Play between worm and wheel in a rotary table has to be taken up without new parts, by moving the worm's bearings at least 0.1 mm toward or away from the wheel and clamping them again. This part holds those bearings in a 58 mm casting bore whose axis lies 1 mm off the worm's, along the wheel's; from the mesh, the casting's outer face lies at 87.5 mm, with four M5 threads on a 72 mm circle, and the bore ends at 80 mm on the other side. The M5 screws also hold an 86 mm cap on this part's outer end, which keeps the oil in with a 55 × 2 mm O-ring; another O-ring lies in the casting, in a 63.4 mm recess under this part. It seats two 47 mm thrust bearings from 52 to 80 mm toward the outer face, held by an M50 × 1.5 ring, and a 42 mm floating bearing from 66 to 78 mm on the far side, while the wheel turns between them in a 120 mm round room, 72 mm away; thrust reaches 4.4 kN, in oil; 600 a year.

A sleeve with an off-centre bore turns a small rotation into an even smaller shift. I turn it from ductile iron and bore it 1 mm off centre in eccentric jaws.

The offset lies at right angles to the line toward the wheel. Turning the sleeve 8° moves the worm 1 × sin 8° = 0.14 mm toward or away from the wheel, but only 0.01 mm sideways. That changes the play at the teeth by 2 × 0.14 × tan 20° = 0.10 mm.

The 86 mm flange has four curved slots that allow 8° each way round the M5 screws, which then clamp it. A 5 mm hole in its rim takes a pin for turning. A 59.6 mm recess, 1.5 mm deep, takes the cap's O-ring, and the slots stay outside both O-rings.

Toward the wheel, the barrel is cut away over 96 mm, because the 120 mm room breaks into its bore over 84 mm. The thrust bearings sit against a shoulder. The floating bearing's seat is 1 mm longer at each end, so heat cannot load it.

The part in build123d (millimetres):

```python
"""Worm carrier. Its bore is off centre: turning it in the flange's slots sets the backlash"""

from dataclasses import dataclass
from math import cos, radians, sin
from build123d import *

HALF = 87.5
THRUST_Z = -52
NUT_Z = -80
FLOAT_Z = 66
CARRIER_D, CARRIER_BORE, ECCENTRIC, FLANGE_D, FLANGE_T, SWING = 58, 39, 1, 86, 10, 8
THRUST_D = 47
FLOAT_D = 42
RING_D = 50
CARRIER_END, WINDOW_X, WINDOW_L, WORM_CAP_H = 79, -8, 96, 20
X = Vector(1, 0, 0)
Z = Vector(0, 0, 1)
G18, G14, G12 = 9.73, 13.16, 20.96                       # pipe threads G1/8, G1/4, G1/2
PITCH = {3: 0.5, 4: 0.7, 5: 0.8, 6: 1, 8: 1.25, 10: 1.5, G18: 0.907, G14: 1.337, G12: 1.814}
CLEAR = {3: 3.2, 4: 4.5, 5: 5.5, 6: 6.6, 8: 9, 10: 11}


@dataclass
class Holes:
    """Like holes: mouths, the way out of the metal, diameter and depth; thread length, counterbore (d, depth)."""
    at: list
    out: Vector
    d: float
    depth: float
    thread: float = 0
    seat: tuple = ()
    ream: bool = False
    fine: float = 0

    @property
    def pitch(self):
        return self.fine or PITCH[self.d]

    @property
    def drill(self):
        core = self.d - self.pitch if self.thread else self.d
        return core if self.ream else round(core + 0.01, 1) if core < 13 else round(2 * core) / 2

    def places(self, lift=0):
        return [Plane(Vector(p) + self.out * lift, z_dir=self.out).location for p in self.at]

    def through(self, thickness, seat=(), gap=0):
        """The clearance holes of the piece that is screwed on here."""
        return Holes([Vector(p) + self.out * (gap + thickness) for p in self.at], self.out, CLEAR[self.d], thickness, seat=seat)


def polar(r, angle):
    return r * cos(radians(angle)), r * sin(radians(angle))


def circle_of(d, count, z, start=0):
    return [(*polar(d / 2, start + 360 * i / count), z) for i in range(count)]


WORM_CAP_HOLES = Holes(circle_of(72, 4, WORM_CAP_H, 45), Z, 5.5, WORM_CAP_H, seat=(9.5, 9))
TOMMY = Holes([(-FLANGE_D / 2, 0, -HALF - FLANGE_T / 2)], -X, 5, 7)


def drill(*patterns):
    cutters = []
    for h in patterns:
        tool = Solid.make_cylinder(h.drill / 2, h.depth, Plane((0, 0, 0), z_dir=-Z))
        for d, depth in ([(h.d, h.thread)] if h.thread else []) + ([h.seat] if h.seat else []):
            tool += Solid.make_cylinder(d / 2, depth, Plane((0, 0, 0), z_dir=-Z))
        cutters += [tool.moved(place) for place in h.places()]
    add(cutters, mode=Mode.SUBTRACT)


def steps(start, *lands):
    """The (r, z) corners of a stepped shaft or bore; each land is (diameter, where it ends)."""
    starts = [start] + [end for _, end in lands]
    return [(d / 2, z) for (d, end), begin in zip(lands, starts) for z in (begin, end)]


def turned(outside, inside=None, mode=Mode.ADD):
    inside = inside or [(0, outside[0][1]), (0, outside[-1][1])]
    revolve(Face(Wire.make_polygon([(r, 0, z) for r, z in outside + inside[::-1]])), Axis.Z, mode=mode)


def cut(plane, sketch, depth):
    extrude(plane * sketch, depth, dir=-plane.z_dir, mode=Mode.SUBTRACT)


def arc_slot(middle, swing, width):
    with BuildSketch(mode=Mode.PRIVATE) as s:
        SlotArc(Edge.make_three_point_arc(*[middle.rotate(Axis.Z, a) for a in (-swing, 0, swing)]), width)
    return s.sketch


def led_in(profile, c=1):
    """A shaft's profile with a chamfer at each end."""
    (r0, z0), (r1, z1) = profile[0], profile[-1]
    return [(r0 - c, z0), (r0, z0 + c), *profile[1:-1], (r1, z1 - c), (r1 - c, z1)]


MOUTH = -HALF - FLANGE_T
CARRIER = (led_in(steps(MOUTH, (FLANGE_D, -HALF), (CARRIER_D - 0.04, CARRIER_END)), 0.5),
           steps(MOUTH, (59.6, MOUTH + 1.5), (RING_D, NUT_Z - 3), (RING_D + 0.6, NUT_Z + 1), (THRUST_D, THRUST_Z),
                 (CARRIER_BORE, FLOAT_Z - 1), (FLOAT_D, CARRIER_END)))


def flange_slots():
    return [arc_slot(Vector(x, y), SWING, 6) for x, y, _ in WORM_CAP_HOLES.at]


with BuildPart() as p:
    turned(CARRIER[0])
    with BuildPart(mode=Mode.PRIVATE) as bore:
        turned(CARRIER[1])
    add(Pos(0, ECCENTRIC) * bore.part, mode=Mode.SUBTRACT)
    with Locations((WINDOW_X - 15, 0)):
        Box(30, CARRIER_D, WINDOW_L, mode=Mode.SUBTRACT)
    for slot in flange_slots():
        cut(Plane.XY.offset(-HALF), slot, FLANGE_T)
    drill(TOMMY)

result = p.part
```
